- Output member of a robot's tool-rotation gear. It turns a ball spline nut, and keeps the gear's grease off the Ø22 shaft sliding through it.
- Datum: the top of the nut's flange, height 0.
- Nut flange: Ø49, six screw holes for M4 on Ø41, and two notches for 4 mm pins on the same circle. The screws' threads are in a sleeve beneath.
- Bearing inner ring: bore Ø50, top face at 3.95, abutment Ø57; the sleeve supports it from below.
- Gear cup: boss face at 8, Ø40, pilot bore Ø24, twelve M4 on Ø32.
- A Ø24 lip seal touches at height 36. It sits in a hub with a Ø25 bore, which turns at up to 5000 rpm.
- Peak torque 56 N m; 300 a year.

Grease and shaft are parted by a tube made in one with the flange, so there is no joint to leak. The tube is Ø24 outside and Ø22.4 inside. That leaves a wall of 0.8 and 0.2 of clearance round the shaft. It also centres the cup, and ends in a slight taper. This narrows it only to Ø23.2, and a lip of this size wants a lead-in down to about Ø21.5, for which the bore leaves no room. So the seal goes on over a thin, tapered thimble, which is then drawn off.

The seal's hub turns fast round it, so the tube is induction-hardened there and ground. It is hardened while still thick, before its bore is opened to size: the heat goes 1 mm deep or more, and would warp a finished wall of 0.8. The bore is then finished in the hard steel, and the outside ground last. C45 takes this, and stays soft enough elsewhere for threads and pressed pins.

Two hardened 4 mm pins drive the nut: 56/(2 x 0.0205) = 1370 N each, or 109 MPa in shear. The six M4 heads are sunk below the cup's boss.

A Ø50 journal, 4 long, enters the bearing, and a Ø57 shoulder presses on its ring. The underside is ground to suit each bearing, so that the screws grip both the ring and the nut's flange.

The part in build123d (millimetres):

```python
"""R output flange. It carries the flexspline and drives the spline nut by two dowels; with the sleeve it clamps the nut's flange and the bearing's inner ring.
Its centre tube pilots the cup and runs up to the lip seal. The top of the nut's flange, height 0 in the brief, is at z = 10 here"""

import math
from types import SimpleNamespace as Sizes
from build123d import *

def sin(angle):
    return math.sin(math.radians(angle))


def cos(angle):
    return math.cos(math.radians(angle))


def polar(radius, angle, x=0):
    return x + radius * cos(angle), radius * sin(angle)


def bolt_circle(diameter, count, start=0, x=0):
    return [polar(diameter / 2, start + 360 * k / count, x) for k in range(count)]


CLEARANCE = {3: 3.4, 4: 4.5, 5: 5.5, 6: 6.6, 8: 9}
LEAD_IN = 0.5
PLAY = 0.04
TIGHT = 0.02
GEAR_25 = Sizes(size=25, ratio=50, rated=27, od=85, w=7, pcd=75, start=15, bolt=3, pitch_d=63.5, long=17, boss=40, boss_t=3.4, bore=24, boss_pcd=32, boss_bolt=4, boss_bolts=12, cam_bore=28, grams=(125, 45, 70))
CROSSED_50 = Sizes(bore=50, od=80, w=13, inner=57, outer=72, edge=0.6, kn=20.9, grams=(110, 160))
CLAMP_50 = Sizes(t=8, nose=1, screw=3, long=10, count=12, pcd=87)
CLAMP_NIP = 0.05
SPLINE_FLANGE_Z = (4, 10)
R_BOSS_Z = 18
SPLINE_CIRCLE = 41
SPLINE_SINK = (7.4, 4.2)
SPLINE_DOWEL = Sizes(d=4, long=12, z=4.5, angle=45)  # ISO 8734, hardened; the two alone bear the peak torque, at 110 MPa of shear
SPLINE_BOLTS, SPLINE_DOWELS = bolt_circle(SPLINE_CIRCLE, 6, 15), bolt_circle(SPLINE_CIRCLE, 2, SPLINE_DOWEL.angle)
ROLL = Sizes(bearing=CROSSED_50, clamp=CLAMP_50, body=95)
INPUT_BEARING = Sizes(bore=45, od=58, w=10)
INPUT_SHOULDER = (49, 54, 2)
TUBE_BORE = 22.4
TUBE_TAPER = (0.4, 1.5)
HUB_PILOT = 2


def turned(profile):
    """A solid of revolution from its half section, as (radius, z)."""
    with BuildPart() as solid:
        with BuildSketch(Plane.XZ):
            with BuildLine():
                Polyline(*profile, close=True)
            make_face()
        revolve(axis=Axis.Z)
    return solid.part


def at(points, z):
    return Locations(*[(x, y, z) for x, y in points])


def hole(d, depth, above=0):
    add(turned([(0, above), (d / 2, above), (d / 2, -depth), (0, -depth)]), mode=Mode.SUBTRACT)


def cup_bolts(gear):
    return bolt_circle(gear.boss_pcd, gear.boss_bolts)


R_GEAR_TOP = R_BOSS_Z + GEAR_25.long
INPUT_Z = R_GEAR_TOP + INPUT_SHOULDER[2]
R_BEARING_LOW = ROLL.clamp.nose - CLAMP_NIP
R_BEARING_TOP = R_BEARING_LOW + CROSSED_50.w
INPUT_TOP = INPUT_Z + INPUT_BEARING.w
R_HUB_TOP = INPUT_TOP + HUB_PILOT
TUBE_D = GEAR_25.bore - PLAY / 2
R_OUTPUT_PROFILE = [(TUBE_BORE / 2 + LEAD_IN, SPLINE_FLANGE_Z[1]), (CROSSED_50.bore / 2 - LEAD_IN, SPLINE_FLANGE_Z[1]), (CROSSED_50.bore / 2, SPLINE_FLANGE_Z[1] + LEAD_IN), (CROSSED_50.bore / 2, R_BEARING_TOP),
                    (CROSSED_50.inner / 2, R_BEARING_TOP), (CROSSED_50.inner / 2, R_BOSS_Z - 0.5), (GEAR_25.boss / 2, R_BOSS_Z - 0.5), (GEAR_25.boss / 2, R_BOSS_Z), (TUBE_D / 2, R_BOSS_Z),
                    (TUBE_D / 2, R_HUB_TOP - TUBE_TAPER[1]), (TUBE_D / 2 - TUBE_TAPER[0], R_HUB_TOP), (TUBE_BORE / 2, R_HUB_TOP), (TUBE_BORE / 2, SPLINE_FLANGE_Z[1] + LEAD_IN)]

with BuildPart() as flange:
    add(turned(R_OUTPUT_PROFILE))
    with at(cup_bolts(GEAR_25), R_BOSS_Z):
        hole(GEAR_25.boss_bolt, R_BOSS_Z)
    with at(SPLINE_BOLTS, R_BOSS_Z):
        hole(*SPLINE_SINK)
        hole(CLEARANCE[4], R_BOSS_Z)
    with at(SPLINE_DOWELS, R_BOSS_Z):
        hole(SPLINE_DOWEL.d - TIGHT, R_BOSS_Z)

result = flange.part
```
